Please design the catch on the lid of a laboratory vacuum centrifuge. A sprung bolt in the housing holds it while the rotor turns.

Origin: bolt axis at the solenoid's face; y back, z up, in mm, lid closed.

- Bolt: 8 × 8, reaches y 9.5, withdraws to y 2. Its top is bevelled, so the closing lid pushes it back; its underside is flat.
- Solenoid: in front of y 0, up to z 9.
- Deck slot: x ±11, y −0.5 to 8.5; deck top z 18.5.
- Lid seat: faces down at z 25.5, x ±9.5, y −25.5 to 7.5, with M4 threads at y −5 and −17.
- Switch lever: 4.4 wide at x −5.9, running back to y 10.5; the closed lid must hold it down at z −15.
- Lid hinge: y 326, z 43.5.

The lid rests 0.6 higher until vacuum pulls it down. A tug on the locked lid puts 37 N on the catch. It meets traces of acid vapour and wiping with ethanol. Yearly need: 1,000.

One flat blade can do both jobs, catching the bolt and pressing the switch. I laser it from 2 mm stainless 304 and bend it once. Bare stainless has no coat for the bolt to rub off.

The blade is 18 mm wide, which leaves 2 mm each side in the deck slot and covers the switch lever. It stands at y 5 to 7. As the lid swings up, the blade's tip moves 4.3 mm forward before it leaves the deck, so it still clears the slot's front edge by 1.2 mm.

The eye is 12 × 13 mm. That gives the bolt 2 mm at each side and 2.5 mm above and below, so it still enters with the lid 0.6 mm high. Under the eye the blade runs on 8.5 mm, down to the lever.

The foot takes two M4 screws. The nearer one is 11 mm from the blade, so 37 N gives 37 × 11 / (13.5 × 2²/6) = 45 MPa across its hole, well below the steel's yield of about 210 MPa.

CAD program (OpenSCAD, mm):

```openscad
// Strike, with the lid closed, in the whole machine's coordinates:
// the brief's origin lies here at [-132, 80, 227.5], with the same axes.

$fn = 96;
eps = 0.1;

CLEAR_M4 = 4.5;
LID_Z = 251;
STRIKE_X = -132;
STRIKE_Y = 86;
STRIKE_TIP = 212.5;
STRIKE_W = 18;
STRIKE_T = 2;
STRIKE_FOOT = 30;
STRIKE_EYE = [12, 13];
STRIKE_EYE_R = 1;
STRIKE_SCREWS = [for (back = [11, 23]) [STRIKE_X, STRIKE_Y - back]];
BOLT_Z = 227.5;

function arc(centre, radius, from, to, steps = $fn / 4) =
    [for (i = [0 : steps])
        let (a = from + (to - from) * i / steps)
        centre + radius * [cos(a), sin(a)]];

// The section of the folded sheet, with its inside bend radius.
module folded(thickness, radius) {
    outside = STRIKE_Y + thickness / 2;
    inside = STRIKE_Y - thickness / 2;
    end = STRIKE_Y - STRIKE_FOOT;
    bend = [inside - radius, LID_Z - radius];

    polygon(concat(
        [[inside, STRIKE_TIP], [outside, STRIKE_TIP]],
        arc(bend, radius + thickness, 0, 90),
        [[end, LID_Z + thickness], [end, LID_Z]],
        arc(bend, radius, 90, 0)
    ));
}

module rounded_rectangle(size, r) {
    offset(r = r)
        square([size[0] - 2 * r, size[1] - 2 * r], center = true);
}

module strike() {
    difference() {
        translate([STRIKE_X, 0, 0])
            rotate([90, 0, 90])
                linear_extrude(height = STRIKE_W, center = true)
                    folded(STRIKE_T, STRIKE_T);

        translate([STRIKE_X, STRIKE_Y, BOLT_Z])
            rotate([90, 0, 0])
                linear_extrude(height = 2 * STRIKE_T, center = true)
                    rounded_rectangle(STRIKE_EYE, STRIKE_EYE_R);

        for (p = STRIKE_SCREWS)
            translate([p[0], p[1], LID_Z - eps])
                cylinder(h = STRIKE_T + 2 * eps, d = CLEAR_M4);
    }
}

strike();
```
